This part closes the underside of a waterproof steering servo, takes heat from its electronics and lets the lead out; 2,000 are needed a year, for mud and spray to IP54. Measured from the middle of the underside, z up and x toward the lead, the case above is 40 × 20 mm with 2.2 mm corners and starts at z = 5.5, with a 38 × 18 mm rebate 1.6 deep and a gland for a 0.6 mm ring round its mouth. Four M2 × 30 cap screws with 2 × 0.5 mm rings under their heads pass at x ±17.4, y ±7.4 into threads that start at z = 30.1. The board spans x −17.4 to 14.2 and is 15.8 wide, with its two corners away from the lead cut off by 4.5 mm and every corner rounded to 3.1 mm; its hot chips face down at z = 1.5 and need a 1 mm pad pressed in by 0.3. A rubber grommet, centred at z = 3.6, has a 6.3 × 3.1 mm obround neck 1.8 long and an inner flange 8.6 wide and 1.2 thick.

Heat has to leave through the floor and the ring needs a true, stiff lip, so I mill the cover from 6061-T6 and anodise it. At 2,000 a year a casting die would be hard to repay, and the lip would still need milling.

The floor is 0.8 mm thick: chips at 1.5 less a pad squeezed to 0.7. The tray is 35.7 × 16.4 mm, which clears the board by 0.3 mm at each side, and its cut corners leave metal for the screws. The lip stands 1.5 mm high with 0.03 mm play in the rebate.

The lead's port is a closed 6 × 2.8 mm obround. Its top is at 5.0, so 0.5 mm of metal remains under the seam and the lip runs unbroken behind the ring. A pocket inside leaves a 1.8 mm wall for the flange to hook behind.

Screw heads seat at 3.6, which sinks them fully and gives 3.5 mm of thread engagement.

CAD program (FreeCAD, mm):

```python
"""Bottom cover."""

import math
import FreeCAD as App
import Part
from FreeCAD import Vector

LENGTH, WIDTH, CORNER_R, FOOT_CHAMFER = 40, 20, 2.2, 0.4
Z_LOWER_SEAM = 5.5
REBATE_INSET = 1
REBATE_R = 1.5
LIP_H = 1.5
LIP_PLAY = 0.03
LEAD_IN = 0.2
Z_FLOOR, TRAY_L, TRAY_W, TRAY_CORNER, TRAY_R = 0.8, 35.7, 16.4, 4.9, 3.1
CASE_SCREW_CLEAR = 2.2
CASE_SCREWS = [(end * 17.4, side * 7.4) for end in (-1, 1) for side in (-1, 1)]
Z_CASE_SCREW = 3.6
COUNTERBORE_D = 4
SCREW_GLAND_D = 3.2
SCREW_GLAND_H = 0.4
Z_LEAD = 3.6
PORT_W, PORT_H, KEEPER_W, KEEPER_L, KEEPER_R = 6, 2.8, 8.6, 3.4, 1.3  # the lead's port in the cover, under the lip


def rounded_polygon(points, radius):
    """A face in XY with all its corners rounded."""
    corners = [Vector(x, y, 0) for x, y in points]
    arcs = []
    for i, corner in enumerate(corners):
        back = (corners[i - 1] - corner).normalize()
        ahead = (corners[(i + 1) % len(corners)] - corner).normalize()
        half = back.getAngle(ahead) / 2
        reach = radius / math.tan(half)
        middle = corner + (back + ahead).normalize() * (radius / math.sin(half) - radius)
        arcs.append((corner + back * reach, middle, corner + ahead * reach))
    edges = []
    for i, (start, middle, end) in enumerate(arcs):
        edges.append(Part.Arc(start, middle, end).toShape())
        edges.append(Part.LineSegment(end, arcs[(i + 1) % len(arcs)][0]).toShape())
    return Part.Face(Part.Wire(edges))


def rounded_rectangle(length, width, radius, x=0):
    x0, x1, y = x - length / 2, x + length / 2, width / 2
    return rounded_polygon([(x0, -y), (x1, -y), (x1, y), (x0, y)], radius)


def extrude_from(face, z, height):
    return face.translated(Vector(0, 0, z)).extrude(Vector(0, 0, height))


def edges_at(shape, z):
    return [e for e in shape.Edges if abs(e.CenterOfMass.z - z) < 1e-4]


def body_outline():
    return rounded_rectangle(LENGTH, WIDTH, CORNER_R)


def rebate_outline(grow=0.0):
    """The rebate of a case joint; the lip is a little smaller, the seal's gland larger."""
    return rounded_rectangle(LENGTH - 2 * (REBATE_INSET - grow), WIDTH - 2 * (REBATE_INSET - grow), REBATE_R + grow)


def octagon(start, end, width, corner, radius):
    """A rectangle whose corners are cut off for the case screws."""
    y = width / 2
    return rounded_polygon([
        (start + corner, -y), (end - corner, -y), (end, corner - y), (end, y - corner),
        (end - corner, y), (start + corner, y), (start, y - corner), (start, corner - y),
    ], radius)


def tray_outline():
    return octagon(-TRAY_L / 2, TRAY_L / 2, TRAY_W, TRAY_CORNER, TRAY_R)


X_KEEPER = LENGTH / 2 - (WIDTH - TRAY_W) / 2  # the wall that the grommet's flange hooks behind


def port_outline():
    r = PORT_H / 2
    y = PORT_W / 2 - r
    low_left, low_right = Vector(X_KEEPER, -y, Z_LEAD - r), Vector(X_KEEPER, y, Z_LEAD - r)
    top_left, top_right = Vector(X_KEEPER, -y, Z_LEAD + r), Vector(X_KEEPER, y, Z_LEAD + r)
    return Part.Face(Part.Wire([
        Part.LineSegment(low_left, low_right).toShape(),
        Part.Arc(low_right, Vector(X_KEEPER, y + r, Z_LEAD), top_right).toShape(),
        Part.LineSegment(top_right, top_left).toShape(),
        Part.Arc(top_left, Vector(X_KEEPER, -y - r, Z_LEAD), low_left).toShape(),
    ]))


def keeper_outline():
    return rounded_rectangle(KEEPER_L, KEEPER_W, KEEPER_R, X_KEEPER - KEEPER_L / 2)


Z_LOWER_LIP = Z_LOWER_SEAM + LIP_H

cover = extrude_from(body_outline(), 0, Z_LOWER_SEAM)
cover = cover.makeChamfer(FOOT_CHAMFER, edges_at(cover, 0))

# Lip, tray, the lead's port and screw seats
lip = extrude_from(rebate_outline(-LIP_PLAY), Z_LOWER_SEAM, LIP_H)
lip = lip.makeChamfer(LEAD_IN, edges_at(lip, Z_LOWER_LIP))
cover = cover.fuse(lip).removeSplitter()
cover = cover.cut(extrude_from(tray_outline(), Z_FLOOR, Z_LOWER_LIP))
cover = cover.cut(extrude_from(keeper_outline(), Z_FLOOR, Z_LOWER_LIP))
cover = cover.cut(port_outline().extrude(Vector(LENGTH / 2 - X_KEEPER, 0, 0)))
for x, y in CASE_SCREWS:
    for diameter, top in ((COUNTERBORE_D, Z_CASE_SCREW), (SCREW_GLAND_D, Z_CASE_SCREW + SCREW_GLAND_H),
                          (CASE_SCREW_CLEAR, Z_LOWER_LIP)):
        cover = cover.cut(Part.makeCylinder(diameter / 2, top, Vector(x, y, 0)))

result = cover.removeSplitter()
Part.show(result)
```
